Each of a drone's six arms folds down by hand through 90 degrees about one pin. Design that pin; 600 a year.

It passes through a fork 28 mm wide overall, whose two cheeks are reamed to 8.00 mm and stand 15.4 mm apart. Between them sits the moving arm's tongue, with a plain bronze bush of 8.02 mm bore, 15 mm long.

In flight the rotor lifts with up to 348 N at 590 mm from the pin. That closes two faces above the pin. Take them to bear 31.5 mm above it, so the pin sees 6.5 kN across its axis. There is almost no load along it.

The pin must go in from one side, stay put under vibration, and come out in the workshop when an arm is changed. There is free space at both ends. Expect rain and road salt.

Bending governs. Each 6.3 mm cheek carries 3.25 kN, and its middle lies 7.1 mm from the middle of the half of the tongue that it balances (3.15 + 0.2 + 3.75). That makes 23.1 N m, and on a section modulus of 49.5 mm³ it gives 466 MPa. Shear is low: 6.5 kN over two sections of 49.8 mm² is 65 MPa.

So the pin needs 42CrMo4 bar that is quenched and tempered to a yield of at least 900 MPa, which leaves a factor of 1.9. I use that steel because losing this pin means losing an arm, and because it wears well in bronze. A zinc coating keeps off the salt. If it is electroplated, the pin is baked straight afterwards, because hydrogen can crack steel this strong.

The shank is 7.96 mm, which leaves 0.04 mm in the fork and 0.06 mm in the bush, so it turns freely and can be drawn out.

A head 11 mm across and 2 mm thick stops it on one side. On the other, a spring clip sits in a groove 6 mm in diameter and 0.75 mm wide, for a 0.7 mm clip. The groove starts 28.2 mm from the head, which gives 0.2 mm of end play over the fork. Beyond the groove, 2.25 mm of shank backs the clip, including a 0.5 mm chamfer that leads the pin in.

Everything is round about one axis, so it is turned from bar.

The part in CadQuery (millimetres):

```python
"""Fold pin."""

import cadquery as cq

LEAD_IN = 0.5
FORK_W = 28
FOLD_PIN_D = 8

d = FOLD_PIN_D - 0.04
grip = FORK_W + 0.2
groove = 6
head_d = 11
head_h = 2
tip = 3
CLIP_GROOVE = 0.75

head = cq.Workplane("XY").circle(head_d / 2).extrude(-head_h)
shank = (
    cq.Workplane("XY")
    .circle(d / 2)
    .extrude(grip + tip)
    .faces(">Z")
    .edges()
    .chamfer(LEAD_IN)
)
clip_groove = (
    cq.Workplane("XY")
    .workplane(offset=grip)
    .circle(d)
    .circle(groove / 2)
    .extrude(CLIP_GROOVE)
)

result = head.union(shank).cut(clip_groove)
```
